- Job: the white roof of a toy rover's camera head, over a black wall.
- Datum: floor midway between the axles; x forward, y left, z up, in mm.
- Below it lies the head shell's web, crowned to a radius of about 150 across. Along the middle it rises from z 100 at x −53 to z 113 at x 20. A window is cut through it there, from x −44 to 24 and y −18 to 18.
- The web has four Ø6.4 wells at x −14 and 12, y ±26, with floors at z 96.9. A 2.6 mm tapping screw comes up 6.6 mm through each floor.
- Behind it is a fixed tail. The seam passes through (x −49, z 98.5) and slopes down toward the front at 36.5°; 0.4 mm must stay open.
- The head swings up 30° about x −72, z 83.5.
- Loads: a child's hand pressing or pulling. No mark may show on top.
- Yearly need: 50,000.

No screw or gate may mark the top, so everything that holds the cap hangs from its underside. Four bosses, 5.2 mm across at the tip, reach down into the wells and take the screws from below. They are between 10 and 14 mm long because the roof is crowned and the well floors are level. Their pilots end 1.7 mm under the outer face. The mould is fed through one of the bosses.

The mould's top face has a spark-eroded grain of about Ra 4.5 µm, because the bosses would mark a glossy top. Where they meet the roof their walls are 1.8 to 1.9 mm thick, twice the 0.9 mm (60% of the skin) that keeps a face free of sink marks, and a wall that thin would not hold a 2.6 mm screw. So a shallow hollow forms over each. The plastic there is about 2.1 mm thick, 0.6 mm more than the skin; if that surplus shrinks by 5% after the skin has set, the hollow is about 0.03 mm deep. The grain itself measures about 0.025 mm from peak to valley, and scatters the light that would show so slight a hollow. The tail's roof runs on from this one, so its designer is asked for the same grain.

The cap is a shell of ABS, 1.5 mm thick, which leaves 0.1 mm over the web. The bosses therefore seat before the skin does, and the roof is not bent by its screws. A pressing hand soon closes that gap and bears on the web, except over the window, where the skin spans 36 mm alone. Reckoned as a flat plate resting on the window's rim, it bends about 1.5 mm under a 50 N push from a fingertip 10 mm across, and is stressed to about 32 MPa. ABS yields at about 40 MPa, so it holds, and the crown helps.

The rear edge is cut parallel to the seam, half the gap away from its middle, so it lifts off the tail as the head starts to rise.

The model, in build123d:

```python
"""Head cap."""

import math
from functools import cache
from build123d import *

DRAFT = 0.75
PIN_DRAFT = 0.55
BIG, SMALL = 2.6, 2.2  # tapping screws
PILOT = {BIG: 2.05, SMALL: 1.75}
BOSS = {BIG: 5.2, SMALL: 4.4}
TURRET_LEVELS = (81, 111)
TURRET_ROWS = [((62.5, 0), (41.5, 0)), ((59.5, 17), (39, 15)), ((50, 32), (31.5, 28)), ((34, 42), (19, 37)), ((15, 46.5), (3, 41)), ((-5, 46.8), (-13, 42)),
               ((-25, 44), (-29, 40.5)), ((-50, 38.5), (-51, 36)), ((-72, 31), (-72, 28.5)), ((-95, 20.5), (-95, 18.5)), ((-122, 5), (-122, 3.5))]
TAIL_END = -117
RIDGE_LINE = [(-128, 63), (-117, 70.8), (-98, 82.7), (-78, 92.5), (-55, 101.3), (-32, 107.8), (-6, 112.6), (20, 114.5), (41, 113), (70, 105), (100, 90)]
CROWN_R, CAP_WALL = 150, 1.5
SEAM_AT, SEAM_SLOPE, SEAM_GAP = (-49, 98.5), 36.5, 0.4
HEAD_SCREWS = [(x, side * 26, 95.5) for x in (-14, 12) for side in (1, -1)]
CUP_FLOOR = 1.4


def lean(height, angle=DRAFT):
    return abs(height) * math.tan(math.radians(angle))


def cone(at, start, end, d_start, d_end, plane=Plane.XY):
    base = Plane(plane.from_local_coords((at[0], at[1], start)), plane.x_dir, plane.z_dir * math.copysign(1, end - start))
    if d_start == d_end:
        return Solid.make_cylinder(d_start / 2, abs(end - start), base)
    return Solid.make_cone(d_start / 2, d_end / 2, abs(end - start), base)


def boss(at, root, tip, d, plane=Plane.XY):
    """A round boss, d across at its tip."""
    return cone(at, root, tip, d + 2 * lean(tip - root), d, plane)


def bore(at, mouth, floor, d, plane=Plane.XY):
    """A cored hole, d across at its mouth."""
    return cone(at, mouth, floor, d, d - 2 * lean(floor - mouth, PIN_DRAFT), plane)


def polar(radius, angle):
    return radius * math.cos(math.radians(angle)), radius * math.sin(math.radians(angle))


def inward(points, depth):
    """An open outline, given clockwise, moved in by depth."""
    ways = [(Vector(b) - Vector(a)).normalized() for a, b in zip(points, points[1:])]
    ways = [(a + b).normalized() for a, b in zip([ways[0], *ways], [*ways, ways[-1]])]
    return [(u + depth * way.Y, v - depth * way.X) for (u, v), way in zip(points, ways)]


def steps(points):
    return [sum(math.dist(a, b) for a, b in zip(points[:k], points[1:k + 1])) for k in range(len(points))]


def arch(points, run):
    return Wire([Edge.make_spline([Vector(p) for p in points], parameters=run), Edge.make_line(points[-1], points[0])])


@cache
def turret_skin(depth=0):
    """The leaning wall of head and tail."""
    low, high = TURRET_LEVELS
    sections = []
    for z in (48, 119):
        half = [Vector(a) + (Vector(b) - Vector(a)) * ((z - low) / (high - low)) for a, b in TURRET_ROWS]
        line = [(p.X, p.Y) for p in half[:0:-1]] + [(p.X, -p.Y) for p in half]
        run = steps([a for a, _ in TURRET_ROWS[:0:-1]] + [(x, -y) for (x, y), _ in TURRET_ROWS])
        sections.append(arch([(x, y, z) for x, y in inward(line, depth)], run))
    return Solid.make_loft(sections, ruled=True).split(Plane((TAIL_END + depth, 0, 60), z_dir=(1, 0, -lean(1, 1.5))))


@cache
def under_roof(depth=0):
    """All that lies under the crowned top of the caps."""
    sections = []
    for y in (-75, 0, 75):
        line = [(x, y, z - y * y / (2 * CROWN_R)) for x, z in inward(RIDGE_LINE, depth)]
        foot = Wire.make_polygon([line[-1], (line[-1][0], y, 30), (line[0][0], y, 30), line[0]], close=False)
        sections.append(Wire([Edge.make_spline([Vector(p) for p in line], parameters=steps(RIDGE_LINE)), *foot.edges()]))
    return Solid.make_loft(sections)


def seam(side):
    """The face of the head (1) or of the tail (-1) at the slanted seam; its normal points into that piece."""
    forward, up = polar(side, 90 - SEAM_SLOPE)
    return Plane((SEAM_AT[0], 0, SEAM_AT[1]), (0, 1, 0), (forward, 0, up)).offset(SEAM_GAP / 2)


side = 1
screws = HEAD_SCREWS

with BuildPart() as lid:
    add(turret_skin() & under_roof())
    add(under_roof(CAP_WALL), mode=Mode.SUBTRACT)
    split(bisect_by=seam(side))
    # The top face is grained in the mould, to about Ra 4.5 µm, which hides the hollows over these bosses
    add([boss((x, y), 118, z + CUP_FLOOR, BOSS[BIG]) & under_roof(CAP_WALL / 2) for x, y, z in screws])
    add([bore((x, y), z + CUP_FLOOR, z + 20, PILOT[BIG]) & under_roof(CAP_WALL + 0.2) for x, y, z in screws], mode=Mode.SUBTRACT)

result = lid.part
```
